Each leg of a crop-spraying drone stands on a long skid tube. We need the joint between them, 600 a year, with no money for a mould.

Measured from the skid's axis:
- Skid: 16 mm drawn tube, running straight through, with an M3 bolt across it horizontally at axis height.
- Leg: 25 mm drawn tube, 1 mm wall, upright and central. Its foot is 11 mm up, and an M3 bolt crosses it at 30 mm, parallel to the other.
- Flat ground lies 13 mm below the axis. The joint mustn't touch it in normal standing.
- Hard landing: 325 N down the leg.
- Mud, spray chemicals, hose-down.

Two crossing bores with little material round them would take several set-ups on a mill, and a mould is ruled out. Printed PA12 makes the shape in one go and stands up to wet use.

The leg's foot rests on a floor 2.8 mm thick over the skid's bore, so landing load passes through nylon in compression: 325 N on the 71 mm² of the tube's end that bears is 4.6 MPa. The bolts only locate.

Printing is less exact than machining, so the bores get 0.2 mm more play: 16.4 and 25.45 mm, with lead-ins. Walls are about 2.3 mm. The sleeve is 21 mm across and 36 mm long, which leaves 2.5 mm to the ground. A cone widens it to the 30 mm leg socket, which holds 32 mm of leg. Round the lower bolt the cone is cut back by 8 mm spot faces, so that head and nut have room.

Without a drain the leg's socket would be a blind cup, and water and spray would stand in it 17 mm deep, up to the bolt hole, round the leg's foot. A 4 mm hole, parallel to the bolts and centred 11 mm up, lets them out at the floor. It runs from one side in to 10 mm from the leg's axis, so that it passes under the tube's wall and drains the leg too. That takes 4 mm² from under the tube's 75 mm² end.

The part in FreeCAD (millimetres):

```python
"""Skid tee."""

import FreeCAD as App
import Part
from FreeCAD import Vector

CLEAR = {3: 3.4, 4: 4.5, 5: 5.5, 6: 6.6}  # clearance holes, ISO 273 medium
BORE_LEAD_IN = 0.8
LEG_D = 25
LEG_FOOT = 24
ROD_D = 16
LEG_BORE, ROD_BORE, PRINT_PLAY = LEG_D + 0.25, ROD_D + 0.2, 0.2  # room for the tolerance of drawn tube
SKID_Z = 13
TEE_D, TEE_TOP, TEE_BOLT, SLEEVE_D, SLEEVE_L = 30, 56, 43, 21, 36
TEE_DRAIN_D, TEE_DRAIN_X = 4, 10  # it ends inside the leg's wall, at TEE_DRAIN_X from the leg's axis
DOWN = Vector(0, 0, -1)


def facing(point, way):
    """The place of a part at point whose +z looks along way."""
    return App.Placement(point, App.Rotation(Vector(0, 0, 1), way))


def drilled(point, way, d, depth):
    """A round hole from point along way."""
    return Part.makeCylinder(d / 2, depth, point, way)


def turned(profile):
    """A body of revolution about z, from its half section of (radius, z)."""
    points = [Vector(0, r, z) for r, z in profile]
    face = Part.Face(Part.makePolygon(points + points[:1]))
    return face.revolve(Vector(0, 0, 0), Vector(0, 0, 1), 360)


def seat(point, way, d, depth):
    """A bore from point along way, with a lead-in."""
    r = d / 2
    bore = turned([(0, 0), (r + BORE_LEAD_IN, 0), (r, BORE_LEAD_IN), (r, depth), (0, depth)])
    bore.Placement = facing(point, way)
    return bore


along_rod = facing(Vector(0, -SLEEVE_L / 2, 0), Vector(0, 1, 0))
sleeve = turned([(0, 0), (SLEEVE_D / 2, 0), (SLEEVE_D / 2, SLEEVE_L), (0, SLEEVE_L)])
sleeve.Placement = along_rod

foot, top = LEG_FOOT - SKID_Z, TEE_TOP - SKID_Z
socket = turned([(0, 0), (SLEEVE_D / 2 - 1, 0), (TEE_D / 2, foot - 1), (TEE_D / 2, top - 1), (TEE_D / 2 - 0.5, top), (0, top)])
for side in (1, -1):
    socket = socket.cut(drilled(Vector(side * SLEEVE_D / 2, 0, 0), Vector(side, 0, 0), 8, 6))
tee = sleeve.fuse(socket).removeSplitter()

# the rod's bore runs right through, with a lead-in at each end
rod_r = (ROD_BORE + PRINT_PLAY) / 2
rod_bore = turned([
    (0, 0),
    (rod_r + BORE_LEAD_IN, 0),
    (rod_r, BORE_LEAD_IN),
    (rod_r, SLEEVE_L - BORE_LEAD_IN),
    (rod_r + BORE_LEAD_IN, SLEEVE_L),
    (0, SLEEVE_L),
])
rod_bore.Placement = along_rod
tee = tee.cut(rod_bore)

tee = tee.cut(seat(Vector(0, 0, top), DOWN, LEG_BORE + PRINT_PLAY, top - foot))
tee = tee.cut(drilled(Vector(-TEE_D, 0, foot), Vector(1, 0, 0), TEE_DRAIN_D, TEE_D - TEE_DRAIN_X))  # drains the socket and the leg
for z in (0, TEE_BOLT - SKID_Z):
    tee = tee.cut(drilled(Vector(-TEE_D, 0, z), Vector(1, 0, 0), CLEAR[3], 2 * TEE_D))

result = tee.removeSplitter()
Part.show(result)
```
